This upright is one of four in the welded frame of a machine loader, and carries up to half the loader's weight, 740 N, in a shop with oil mist. The floor bears that load through a levelling foot, 75 mm behind the post's centre line and 75 mm outside it. Measured from its lower end, which stands on a foot plate, a top rail lies on it at 1,628 mm; 50 mm wide rails meet its front face with their top at 128, and its inner face with tops at 128 and 1,263. Panels seat 26 mm behind its centre line on M5 screws, 10 mm inward of centre, at heights of 173, 453, 548, 848 and 1,148; guards seat 26 mm outside the centre line on M5 screws at 1,115 (10 mm forward) and 1,273 (11 mm rearward). All screws go in from outside once the frame is closed, and six posts are needed a year.

The rails are 50 wide, so a 50 x 50 tube gives them full faces to weld to. I use S235 with a 2.3 mm wall, sawn square to 1,628. Its section is about 425 mm², so 740 N straight down makes less than 2 MPa. The levelling foot's offset adds 740 x 75 = 55,500 N mm of bending about each axis; on a section modulus of about 6,300 mm³ that is 8.8 MPa each way, so just under 20 MPa in all at the worst corner. Even three times that at a hole's edge would be 60 MPa, against a yield of 235; the wall is there for welding and stiffness.

An M5 thread cut in 2.3 mm would have fewer than three turns, and nobody can reach inside to hold a nut. The post therefore has seven 7 mm holes for blind rivet nuts, five at the rear and two on the outer side. The nuts' heads are 1 mm high, which brings the seats from the tube's 25 mm to the 26 mm asked for.

The rear face also has a 4 mm vent, 25 above the lower end. Paint follows welding.

The part in OpenSCAD (millimetres):

```openscad
// Near rear post.

$fn = 96;
eps = 0.01;

RIVET_HOLE = 7;
TUBE = 50;
TUBE_WALL = 2.3;
BAY = 800;
HEIGHT = 1750;
FOOT_T = 12;
FOOT_Z = 60;
POST_Z = FOOT_Z + FOOT_T;
POST_LENGTH = HEIGHT - TUBE - POST_Z;
HALF = TUBE / 2;
REAR_X = BAY + TUBE;
VENT = 4;  // lets the air out of a tube that is welded shut
SCREW_LINE = 35;
GUARD_SCREW_Z = 1187;  // four screws wait for a side screen: the open sides must be guarded on site
ANGLE = 30;
GUARD_Z = [1330, 1695];
TAB_X = [885, 836];
PANEL_Z = [565, 1275];
PANEL_SCREW_PITCH = 300;
BOX_Z = 385;
BOX_SCREW_PITCH = 280;

NEAR_REAR_AT = [BAY + HALF, HALF, POST_Z];

// Rivet nuts, in the coordinates of the frame
GUARD_FIX = [REAR_X - SCREW_LINE, 0, GUARD_SCREW_Z];
TAB_FIX = [TAB_X[1], 0, GUARD_Z[0] + ANGLE / 2];
PANEL_FIX = [for (k = [-1, 0, 1])
    [REAR_X, SCREW_LINE, (PANEL_Z[0] + PANEL_Z[1]) / 2 + k * PANEL_SCREW_PITCH]];
BOX_FIX = [for (k = [-1, 1])
    [REAR_X, SCREW_LINE, BOX_Z + k * BOX_SCREW_PITCH / 2]];

// A hole through one wall, along +z from the outer face.
module wall_hole(d) {
    translate([0, 0, -eps])
        cylinder(d = d, h = TUBE_WALL + 2 * eps);
}

// A length of cold-formed hollow section; its corner radius is twice the wall.
module tube(size, wall, length) {
    linear_extrude(length)
        difference() {
            offset(r = 2 * wall) square(size - 4 * wall, center = true);
            offset(r = wall) square(size - 4 * wall, center = true);
        }
}

difference() {
    tube(TUBE, TUBE_WALL, POST_LENGTH);

    // near face
    for (p = [GUARD_FIX, TAB_FIX])
        translate(p - NEAR_REAR_AT)
            rotate([-90, 0, 0])
                wall_hole(RIVET_HOLE);

    // rear face
    for (p = concat(PANEL_FIX, BOX_FIX))
        translate(p - NEAR_REAR_AT)
            rotate([0, -90, 0])
                wall_hole(RIVET_HOLE);

    translate([HALF, 0, HALF])
        rotate([0, -90, 0])
            wall_hole(VENT);
}
```
